- Closes a round well in a robot's cast-iron link arm. Reducer screws and an oil plug lie at the bottom of the well.
- The well is 332 mm across. Round its mouth runs a milled flat ledge out to 374 mm, where a wall begins that rises above it.
- The iron under the ledge is solid and may be drilled and tapped.
- Nothing inside the well reaches the ledge.
- It carries no load, but it moves with the arm and mustn't rattle.
- Chips and coolant mist must stay out. A fitter removes it for service with a hand tool.
- 500 are needed a year.

Nothing loads this lid, so it only has to lie flat, keep mist out and come off easily. A plain disc of 2 mm mild steel on a bed of sealant does that and weighs 1.7 kg. A dished or cast lid would add tooling and gain nothing.

The disc is 372 mm across, which leaves 1 mm all round inside the 374 mm wall. It overlaps the well's edge by 20 mm. Six M6 screws sit on a 352 mm circle, in the middle of that overlap, which leaves 6.7 mm of sheet between each hole and the rim. They are about 176 mm apart, close enough to hold a thin disc down on a milled ledge. They don't make it tight, though: between them the bare sheet can stand a few tenths of a millimetre off the iron and let coolant mist in. So the rim is bedded in flange sealant, of a kind that stays soft. The bead runs unbroken inside the screw circle, so that mist can't get in by the screw holes either. The disc lies sunk inside the wall, and once the screws are out a hand suction lifter, set near the rim, peels it off the soft bead. The fitter wipes the ledge and lays a fresh bead before the disc goes back.

The holes are 6.6 mm, so the disc drops on without fitting. Outline and holes are laser-cut in one go, and powder coating protects it from the coolant.

CAD program (build123d, mm):

```python
"""Elbow cover."""

import math
from typing import NamedTuple
from build123d import *

CLEARANCE = {3: 3.4, 4: 4.5, 5: 5.5, 6: 6.6, 8: 9, 10: 11, 12: 13.5, 16: 17.5, 20: 22, 24: 26}


def facing(way, x=0, y=0, z=0):
    """The work plane through a point that looks along +X, -X, +Y, -Y, +Z or -Z."""
    normal = [(way[1] == axis) * int(way[0] + "1") for axis in "XYZ"]
    return Plane((x, y, z), (0, 1, 0) if way[1] == "X" else (1, 0, 0), normal)


def circle_of(count, d, start=None):
    """A bolt circle; it straddles the x axis unless a start angle is given."""
    return [polar(d / 2, (180 / count if start is None else start) + 360 * k / count) for k in range(count)]


CENTRE = [(0, 0)]


class Bolts(NamedTuple):
    """A pattern of like screws; grip is the thickness that they clamp."""
    spots: list
    size: int
    length: int
    grip: float


ELBOW_COVER_D = 372
ELBOW_COVER_BOLTS = Bolts(circle_of(6, 352), 6, 12, 2)


def turned(profile, plane=Plane.XY, mode=Mode.ADD):
    """Revolves corners (diameter, z) about the plane's normal; a third number rounds that corner."""
    with BuildSketch(Plane(plane.origin, plane.x_dir, -plane.y_dir)) as outline:
        rounded_polygon([(d / 2, *rest) for d, *rest in profile])
    revolve(outline.sketch, Axis(plane.origin, plane.z_dir), mode=mode)


def rounded_polygon(corners, mode=Mode.ADD):
    """A polygon in the current sketch; a third number is that corner's radius."""
    points = [c[:2] for c in corners]
    if sum(a[0] * b[1] - a[1] * b[0] for a, b in zip(points, points[1:] + points[:1])) < 0:
        points.reverse()
    with BuildSketch() as shape:
        Polygon(*points, align=None)
        for x, y, radius in (c for c in corners if len(c) == 3):
            fillet(shape.vertices().sort_by_distance((x, y, 0))[0], radius)
    add(shape.sketch, mode=mode)


def drum(d, z0, z1, plane=Plane.XY, bore=0, spots=CENTRE, mode=Mode.ADD):
    with BuildSketch(plane.offset(z0)) as outline:
        with Locations(*spots):
            Circle(d / 2)
            if bore:
                Circle(bore / 2, mode=Mode.SUBTRACT)
    extrude(outline.sketch, z1 - z0, dir=plane.z_dir, mode=mode)


class Holes(NamedTuple):
    """Like drilled holes under a work plane; depth is that of the full diameter."""
    plane: Plane
    spots: list
    d: float
    depth: float
    thread: float = 0
    thread_depth: float = 0
    reamed: bool = False
    point: int = 140


class Seat(NamedTuple):
    """A round milled face or bore with its floor in the plane; clear is the diameter that is open before. A fit is finish-bored, with a lead-in."""
    plane: Plane
    d: float
    height: float
    clear: float = 0
    spots: list = CENTRE
    fit: bool = False


class Flat(NamedTuple):
    """A milled face, pocket or keyway with its floor in the plane and corners of radius r."""
    plane: Plane
    length: float
    width: float
    r: float
    height: float
    spots: list = CENTRE


class Ring(NamedTuple):
    """A milled ring with its floor in the plane: a groove, or the ledge round a spigot, which has a lead-in."""
    plane: Plane
    bore: float
    d: float
    height: float
    spigot: bool = False
    spots: list = CENTRE


LEAD_IN = 0.8


def passing(plane, bolts, depth=0):
    return Holes(plane, bolts.spots, CLEARANCE[bolts.size], (depth or bolts.grip) + 1)


def machined(*cuts):
    tools = []
    for cut in cuts:
        with BuildPart() as tool:
            if isinstance(cut, Flat):
                with BuildSketch():
                    if 2 * cut.r == cut.width:
                        SlotOverall(cut.length, cut.width)
                    else:
                        RectangleRounded(cut.length, cut.width, cut.r)
                extrude(amount=cut.height)
            elif isinstance(cut, Ring):
                mouth = [(cut.bore - 2 * LEAD_IN, cut.height), (cut.bore, cut.height - LEAD_IN)] if cut.spigot else [(cut.bore, cut.height)]
                turned([(cut.bore, 0), (cut.d, 0), (cut.d, cut.height), *mouth])
            elif isinstance(cut, Seat):
                mouth = [(cut.d, cut.height - LEAD_IN), (cut.d + 2 * LEAD_IN, cut.height)] if cut.fit else [(cut.d, cut.height)]
                turned([(0, 0), (cut.d, 0), *mouth, (0, cut.height)])
            else:
                wide, deep, d = (cut.d, cut.depth - 1, cut.d - 0.3) if cut.reamed else (cut.thread, cut.thread_depth, cut.d)
                mouth = [(wide, 0), (wide, -deep), (d, -deep)] if wide else [(d, 0)]
                turned([(0, 0), *mouth, (d, -cut.depth), (0, -cut.depth - d / 2 / math.tan(math.radians(cut.point / 2)))])
        tools += [cut.plane * Pos(*spot) * tool.solid() for spot in cut.spots]
    if tools:
        add(tools, mode=Mode.SUBTRACT)


UNDERSIDE = facing("-Z")

with BuildPart() as cover:
    drum(ELBOW_COVER_D, 0, ELBOW_COVER_BOLTS.grip)  # its underside is bedded on the ledge in soft flange sealant, inside the screws
    machined(passing(UNDERSIDE, ELBOW_COVER_BOLTS))

result = cover.part
```
